A clamp's sensor housing needs an elbow that carries its M12 plug, pointing down. Datum: x rearward from the plate that closes the housing's front, y outward from the housing's side wall, z up from its mid-height.

The side wall is 1.6 mm thick. It has a slot, open toward the plate, 10.7 mm wide there, narrowing by 3° a side and 13.4 mm deep. The room behind the wall is 14.3 mm high, and a circuit board starts at x = 13.5. The elbow goes in before the plate, and must then stay put when someone pulls the cable or screws a connector on.

The plug has a neck 11 mm in diameter and 5 mm long above its shoulder. Its four leads run into the housing, and plug and leads are potted. Stay within y = 18 and x = 21. Weld spatter and oil; 4,000 a year.

Glue alone should not hold a plug that people pull on, so the elbow is keyed in. A tongue slides into the slot from the front: 10.5 mm wide, tapering by 3° a side like the slot, which leaves 0.1 mm a side for sealing adhesive. Behind the wall a flange 13.4 mm wide and 1.4 mm thick keeps it from being pulled out sideways. The tongue starts at x = 0, where the plate shuts it in, and ends 0.2 mm before the board.

The body is a block of 17 x 14.5 x 17 mm. A round room, 15 mm deep from below, takes the plug's neck, the leads and the potting, under a 2 mm roof. A 6 mm hole leads through the tongue into the housing. The plug itself has no such key: the room is smooth and widens downward, so the potting alone holds the neck. As drawn, the plug therefore misses the rule that keys the elbow, and it must be pinned. Once the potting is hard, a 2 mm hole is drilled along y at x = 15.5, z = -6, 12 mm deep from the body's outer face, and a pin pressed in. It cuts 1.5 mm into the side of the neck, clear of the contacts and below the leads. The plug's grip is still to be proved, by pulling and twisting potted and pinned plugs, before the elbow goes into production.

Glass-filled PBT is stiff and stands oil. The mould opens along x, the way the tongue tapers, with one side core for the plug's room and one for the lead hole.

The part in CadQuery (millimetres):

```python
"""Plug elbow. Carries the M12 plug, pointing down. Its flanged tongue slides into the housing's wall, and the plate shuts it in.

The origin is the middle of the body, at x = 10.5, y = 7.25, z = 0 from the brief's datum; the axes point the same way.
FLANGE_X, SWIVEL_X, TONGUE_END and LEAD_HOLE_X count x from 56 mm ahead of that datum.
"""

import cadquery as cq

REAR = 53
FLANGE_T = 3
FLANGE_X = REAR + FLANGE_T
BLOCK_WALL = 1.6
SWIVEL, SWIVEL_X, SWIVEL_EDGE = (17, 14.5, 17), 66.5, 0.8
TONGUE_END, TONGUE_W, TONGUE_PLAY, TONGUE_FLANGE, TONGUE_TAPER = 69.3, 10.5, 0.1, (13.4, 1.4), 3
LEAD_HOLE, LEAD_HOLE_X = 6, 65
PLUG_NECK = 11


def elbow_tongue():
    """A wedge through the housing's wall, with a flange behind it."""
    w, t, _ = SWIVEL
    span, flange = TONGUE_FLANGE
    root, length, behind = FLANGE_X - SWIVEL_X, TONGUE_END - FLANGE_X, -t / 2 - BLOCK_WALL - TONGUE_PLAY / 2
    wedge = (
        cq.Workplane("YZ", origin=(root, -(t + BLOCK_WALL) / 2, 0))
        .rect(BLOCK_WALL + 2.2, TONGUE_W)
        .extrude(length, taper=TONGUE_TAPER)
        .cut(cq.Workplane("XY").box(w, t, span).translate((-w, 0, 0)))
    )
    plate = (
        cq.Workplane("YZ", origin=(root, behind - flange / 2, 0))
        .rect(flange, span)
        .extrude(length, taper=0.6)
    )
    return wedge.union(plate)


def elbow_room():
    r, h = PLUG_NECK / 2 + 0.05, SWIVEL[2] / 2
    return (
        cq.Workplane("XZ")
        .polyline([(0, -h), (r + 0.04, -h), (r - 0.14, h - 2), (0, h - 2)])
        .close()
        .revolve(360, (0, 0, 0), (0, 1, 0))
    )


w, t, h = SWIVEL
lead_hole = cq.Workplane("XZ", origin=(LEAD_HOLE_X - SWIVEL_X, 0, 0)).circle(LEAD_HOLE / 2).extrude(t)

result = (
    cq.Workplane("YZ", origin=(-w / 2, 0, 0))
    .placeSketch(cq.Sketch().rect(t, h).vertices().fillet(SWIVEL_EDGE))
    .extrude(w, taper=0.6)
    .faces(">X")
    .edges()
    .chamfer(SWIVEL_EDGE / 2)
    .union(elbow_tongue())
    .cut(elbow_room())
    .cut(lead_hole)
)
```
